A valve's 70 mm ball is turned through 90° by this part, which must never be blown out by the 63 bar below it and is put in from the ball's side. Heights are from the ball's centre: the ball has a slot 10.8 mm wide with its floor at 27 mm, in which it must float sideways; the body has a 28.2 mm counterbore up to 40 mm, lined by a 1.5 mm PTFE washer of 18.94 mm bore, then a 19 mm bore from 44 to 52 mm with a 16 x 2 O-ring at 49 mm, and PTFE packing of 18.8 mm bore up to 60 mm; an M18 x 1.5 nut at 67.6 to 78.6 mm pulls with 2 kN, and a 14 mm square socket spans 82 to 99 mm. Expect water and steam up to 180 °C, 160 Nm from a strong hand on a jammed ball, and 3,000 pieces a year.

The square decides the material. At 160 Nm its shear is 160,000/(0.208 × 13.95³) = 283 MPa, about 0.9 of what strain-hardened 316 bar bears when cold (550/√3 = 318 MPa). Annealed bar would yield. So does the strain-hardened bar once steam has warmed the square to 100 °C: it then keeps about 85% of its yield and bears 270 MPa, 5% too little. Before the stem is made, the bar must be changed to 17-4PH in condition H1150, which yields at 725 MPa cold and, with 85% of that left when hot, bears 0.85 × 725/√3 = 356 MPa. The stem is turned, then the square and tongue are milled.

A 28 mm collar bears on the PTFE washer from below, so pressure can only press it tighter. The tongue under it is 10 mm thick, which gives the ball 0.4 mm of float each way.

The shank is 18.8 mm through the seals and drops to 18 mm for the thread, so the packing slides over the thread without being cut. The square is milled from the same 18 mm length, so the nut passes over it. The O-ring's groove leaves a 16 mm core, where 160 Nm gives 199 MPa.

An L cut into the top end shows how the ball stands when the drive is off.

CAD program (build123d, mm):

```python
"""Stem."""

from build123d import *

RUN = 0.05
SEAL_DEEP = 1.5
SEAL_WIDE = 2.7
BALL_R = 35
PAD_TOP = 82
STEM_D = 18
STEM_BORE = 19
STEM_SQUARE = 14
STEM_TOP = 97
STEM_SEAL_Z = 49
SHANK_D = 18.8
SHANK_TOP = 62
TONGUE = 10
SLOT_FLOOR = 27
COLLAR_D = 28
THRUST_Z = 40
THRUST_T = 1.5


def turned(profile, plane=Plane.XY, mode=Mode.ADD):
    """Revolves (r, z) points about the plane's z. A third number is the radius of the arc to that point, + clockwise."""
    with BuildSketch(Plane.XZ) as section:
        with BuildLine():
            for a, b in zip(profile, [*profile[1:], profile[0][:2]]):
                RadiusArc(a[:2], b[:2], b[2]) if len(b) > 2 else Line(a[:2], b)
        make_face()
    add(plane.location * Solid.revolve(section.sketch.face(), 360, Axis.Z), mode=mode)


def tube(bore, d, start, end):
    return [(bore / 2, start), (d / 2, start), (d / 2, end), (bore / 2, end)]


def seal_groove(d, z, depth=SEAL_DEEP, wide=SEAL_WIDE):
    return tube(d - 2 * depth, d + 1, z - wide / 2, z + wide / 2)


def shaft(profile, plane=Plane.XY, mode=Mode.ADD):
    turned([(0, profile[0][1]), *profile, (0, profile[-1][1])], plane, mode)


STEM = [(STEM_D / 2 - 1, STEM_TOP), (STEM_D / 2, STEM_TOP - 1), (STEM_D / 2, SHANK_TOP + 1), (SHANK_D / 2, SHANK_TOP),
        (SHANK_D / 2, THRUST_Z - THRUST_T), (COLLAR_D / 2, THRUST_Z - THRUST_T), (COLLAR_D / 2, SLOT_FLOOR + 2),
        (COLLAR_D / 2 - 1.5, SLOT_FLOOR + 0.5)]
BORE_MARK, MARK_W, MARK_DEEP = [(5.5, 0), (0, 0), (0, -5.5)], 1.5, 0.6  # an L that shows where the ball is open

with BuildPart() as part:
    shaft(STEM)
    turned(seal_groove(STEM_BORE, STEM_SEAL_Z), mode=Mode.SUBTRACT)
    with BuildSketch(Plane.XY.offset(PAD_TOP)):
        Circle(STEM_D)
        Rectangle(STEM_SQUARE - RUN, STEM_SQUARE - RUN, mode=Mode.SUBTRACT)
    extrude(amount=STEM_TOP - PAD_TOP, mode=Mode.SUBTRACT)
    with BuildSketch(Plane.XY.offset(SLOT_FLOOR)):
        Circle(COLLAR_D)
        Rectangle(TONGUE, 2 * COLLAR_D, mode=Mode.SUBTRACT)
    extrude(amount=BALL_R + 0.5 - SLOT_FLOOR, mode=Mode.SUBTRACT)
    with BuildSketch(Plane.XY.offset(STEM_TOP)):
        for x, y in BORE_MARK[::2]:
            SlotCenterPoint((x / 2, y / 2), (x, y), MARK_W)
    extrude(amount=-MARK_DEEP, mode=Mode.SUBTRACT)

result = part.part
```
